The feet of our rolling robot need something at toe and heel that keeps the sole off a smooth floor. The same part serves all four places.

It runs free on a fixed 2 mm steel pin. At the toe the pin's centre is 6 mm above the floor, and the part carries load all the time. At the heel it is 6.4 mm up, and the part should touch only when the robot rocks back. Each sits in a window of the sole, about 12.4 mm long and 8.6 mm between the posts that hold the pin.

The worst load is the whole robot on its toes: 1.25 kg on two parts, about 6 N each, at 0.24 m/s. Expect dust and hair, and no maintenance. We need 200,000 a year.

The toe's pin height fixes the diameter at 12 mm. The same roller then clears the floor by 0.4 mm at the heel, as asked. A width of 8 mm leaves 0.3 mm to each post.

Acetal runs on steel without a bush. The pressure on the pin is only 6 / (2 × 8) = 0.4 MPa, and at 0.24 m/s the roller turns at 240 / (π × 12) = 6.4 turns a second. The bore is 2.15 mm, loose enough to run free.

A solid roller would be thick and would sink as it cools. A ring-shaped pocket, 6 mm deep from one side, leaves a rim of about 1.6 mm, a hub and a 2 mm web. The outside is drafted 1° both ways from the middle, where the injection mould parts, and its edges are bevelled by 0.5 mm.

CAD program (CadQuery, mm):

```python
"""Roller."""

import math
import cadquery as cq

WALL = 1.8
CORNER = WALL / 2
ROLLER_D, ROLLER_WIDTH = 12, 8
PIN_D = 2


def turned(profile):
    """A solid of revolution from (radius, height) points."""
    return cq.Workplane("XZ").polyline(profile).close().revolve(360, (0, 0), (0, 1))


def web_pocket(inner, outer, floor, top, radius=CORNER):
    lean = (top - floor) * math.tan(math.radians(1))
    pocket = turned([(inner + lean, floor), (outer - lean, floor), (outer, top), (inner, top)])
    return pocket.faces("<Z").edges().fillet(radius)


def make_roller():
    radius, height, bevel = ROLLER_D / 2, ROLLER_WIDTH / 2, 0.5
    knee = height - bevel
    shoulder = radius - knee * math.tan(math.radians(1))
    return (
        turned([
            (0, -height),
            (shoulder - bevel, -height),
            (shoulder, -knee),
            (radius, 0),
            (shoulder, knee),
            (shoulder - bevel, height),
            (0, height),
        ])
        .faces(">Z").workplane(origin=(0, 0, 0)).hole(PIN_D + 0.15)
        .cut(web_pocket(2.4, 4.4, 2 - ROLLER_WIDTH / 2, ROLLER_WIDTH / 2))
    )


result = make_roller()
```
